A short pendulum regulates a mantel clock at about three beats a second, and needs a weight of 25 to 35 g with its centre 115 mm below the point of suspension. The rod is 2 mm thick and ends 135.5 mm below that point; its last 20 mm are threaded M2, with a knurled nut that the weight rests on and that sets the rate. The clock's works reach down to 79 mm below the suspension. The pendulum swings 4° each way, and a fixed tube, 5 mm thick, stands 23 mm behind the rod and 12 mm to its right. Owners turn the nut by hand through a rear door. Yearly need: 24.

The weight should be compact, so that it stays clear of the works above and the tube behind. Brass C360 is dense, turns cleanly and needs no coating.

A plain cylinder 14 mm across and 24 mm long weighs about 30 g. With its middle at 115 mm it spans 103 to 127 mm below the suspension. That is 24 mm below the works, and it leaves enough thread beneath for the nut. At 115 mm a beat takes π√(0.115 / 9.81) = 0.34 s, or 2.9 a second.

The bore is 2.2 mm, so the bob slides down the 2 mm rod by its own weight and follows the nut. One turn of the nut moves it 0.4 mm, which changes the rate by about 2.5 minutes a day; fine setting therefore takes small part-turns. Both ends have a 1 mm chamfer, which is kinder to fingers reaching in.

CAD program (FreeCAD, mm):

```python
"""Pendulum bob. z = 0 is its lower end, 127 mm below the point of suspension; z runs upward."""

import FreeCAD as App
import Part
from FreeCAD import Vector

BOB_L = 24
# Half the section (radius, height) of a turned piece.
BOB_SECTION = [(1.1, 0), (6, 0), (7, 1), (7, BOB_L - 1), (6, BOB_L), (1.1, BOB_L)]

points = [Vector(r, 0, z) for r, z in BOB_SECTION]
section = Part.Face(Part.makePolygon(points + points[:1]))
piece = section.revolve(Vector(0, 0, 0), Vector(0, 0, 1), 360)

result = piece
Part.show(result)
```
